Inside a robot's upper arm, a cable harness passes behind a spinning motor encoder. Keep the two apart, and guide the harness.

Zero is the centre of the encoder's rear face. Angles run clockwise, seen from behind it. The encoder body is 66 mm across and 4 mm long. Within 52 mm its disc and shaft end turn flush with that face. On a 58 mm circle there are three M2.5 threads at 75°, 195° and 315°, and three M3 cap heads, 5.5 mm across and 3 mm high, at 45°, 165° and 285°.

The arm's floor, left as cast, lies 10 mm behind the face, in a room 104 mm across. In its middle is a 49 mm hole, where a bearing and a turning sleeve end 12 mm behind the face. The harness comes through the sleeve and runs out along 0° as a flat row, 27 mm wide and 5.3 mm thick. The row is five laced bundles, the thinnest 4.6 mm. It must not wander sideways. Dry, warm, no load but the cables' push. 50 a year.

A lid with a recess inside and guides outside would need a mould or a lot of milling. At 50 a year it is printed from PA12 powder in one piece.

The lid is 70 mm across and 2.5 mm thick at its screws. Inside, 53 mm across, it is 1 mm thinner, so that it clears the turning disc. A rim 3 mm deep fits over the encoder with 0.25 mm a side. It centres the lid and closes the joint.

Three 2.9 mm holes take the M2.5 screws. Three 6.5 mm holes pass over the M3 heads, so the lid lies flat.

On the back stand two cheeks, 20 mm long, 2 mm thick and 29 mm apart, one on each side of the 27 mm row. They are 6 mm high and end 1.5 mm from the arm's floor, and 3.5 mm from the bearing in its hole, too little for a 4.6 mm bundle to slip under. A cast floor can lie 0.7 mm out, which still leaves 0.8 mm. Cheeks 7 mm high would end only 0.5 mm from the floor, so they could strike it by 0.2 mm and press the lid towards the disc. Their ends are round, so they don't chafe.

The part in CadQuery (millimetres):

```python
"""Encoder cover. Shuts in the turning end of the motor of J2, the upper arm's joint. Its two cheeks hold the harness in a row on the arm's floor, so that it turns with the arm and flexes beyond the floor.
Here z = 0 is the reducer's output face: the encoder's rear face lies at z = -86, and the lid's back looks to -z."""

import cadquery as cq

CLEARANCE = {2.5: 2.9, 3: 3.4}  # ISO 273 medium
CAP_HEAD = {2.5: 4.5, 3: 5.5}  # ISO 4762

ENCODER_COVER, HARNESS_WAY = 2.5, (14.5, 6)  # thick at its screws; half width and depth of the channel on its back

d, end, (half, deep) = 66, -86, HARNESS_WAY
back = end - ENCODER_COVER
pcd = d - 8

# The lid, with its rim
cover = (
    cq.Workplane("XZ")
    .polyline([
        (0, end - 1),
        ((d - 13) / 2, end - 1),
        ((d - 13) / 2, end),
        ((d + 0.5) / 2, end),
        ((d + 0.5) / 2, end + 3),
        ((d + 4) / 2, end + 3),
        ((d + 4) / 2, back),
        (0, back),
    ])
    .close()
    .revolve(360, (0, 0), (0, 1))
    .faces("<Z").edges().chamfer(1)
)

# The cheeks beside the harness
cheeks = (
    cq.Workplane("XY", origin=(0, 0, back - deep))
    .pushPoints([(20, -half - 1), (20, half + 1)])
    .slot2D(20, 2)
    .extrude(deep)
)

# Room for the heads of the brake's screws
heads = (
    cq.Workplane("XY", origin=(0, 0, back))
    .polarArray(pcd / 2, 45, 360, 3)
    .circle((CAP_HEAD[3] + 1) / 2)
    .extrude(ENCODER_COVER)
)

# The cover's own screws
screws = (
    cq.Workplane("XY", origin=(0, 0, back))
    .polarArray(pcd / 2, 75, 360, 3)
    .circle(CLEARANCE[2.5] / 2)
    .extrude(ENCODER_COVER)
)

result = cover.union(cheeks).cut(heads).cut(screws)
```
